Two angular-contact bearings, 28 mm outside, sit in a block and locate a ball screw. Something must hold their outer rings down; 450 are needed a year. The rings stand 0.2 mm proud of the block, which has four M4 threads on a 32 mm square round the axis. The block's face is 100 mm wide and reaches 25 mm to one side of the axis and 36 mm to the other. A 17 mm spacer turns with the screw on the inner rings, and a nut 18 mm across flats starts 6 mm above them. Thrust reaches 700 N either way in running, and 2,000 N if the motor stalls. It works indoors, where resin or solvent may drip.

A flat plate does the job: S235, 4.76 mm thick, laser-cut, tumbled and zinc plated, 44 mm square with 4 mm corners. Its 23 mm hole leaves a 2.5 mm land on the outer rings and clears the turning spacer by 3 mm all round. The plate ends 1.2 mm below the nut.

The weakest section runs across the hole, 21 mm wide in all. With 700 N, half the thrust acts about 8 mm from the screws' line: 350 x 8 / 79 mm³ is roughly 35 MPa from thrust alone. A stall at 2,000 N gives about 100 MPa, well under the steel's 235. The stall sets the thickness: a 3.04 mm plate has only 32 mm³ there, so a stall would put about 250 MPa in it and could bend it. Four 4.5 mm holes take the M4 screws, 12 mm long. Because the rings stand proud, the plate clamps them and not the block, but only if the screws are tightened gently: an M4's usual 3 N m would bend the corners down towards the block. Tighten to 0.6 N m above the thread's own drag. That gives about 750 N a screw, 3,000 N in all, which holds the rings through a stall and puts about 150 MPa in the 4.76 mm plate.

The model, in OpenSCAD:

```openscad
// Bearing retainer.

$fn = 96;

clearance_4 = 4.5;
plate_5 = 4.76;  // a stall of the motor would bend 3.04
retainer = 44;
retainer_pitch = 32;
corner_r = 4;
bore_d = 23;
eps = 0.01;

module drill(d, depth) {
    translate([0, 0, -eps])
        cylinder(d = d, h = depth + 2 * eps);
}

difference() {
    linear_extrude(plate_5)
        offset(r = corner_r)
            square(retainer - 2 * corner_r, center = true);

    drill(bore_d, plate_5);

    for (x = [-1, 1], y = [-1, 1])
        translate([x * retainer_pitch / 2, y * retainer_pitch / 2, 0])
            drill(clearance_4, plate_5);
}
```
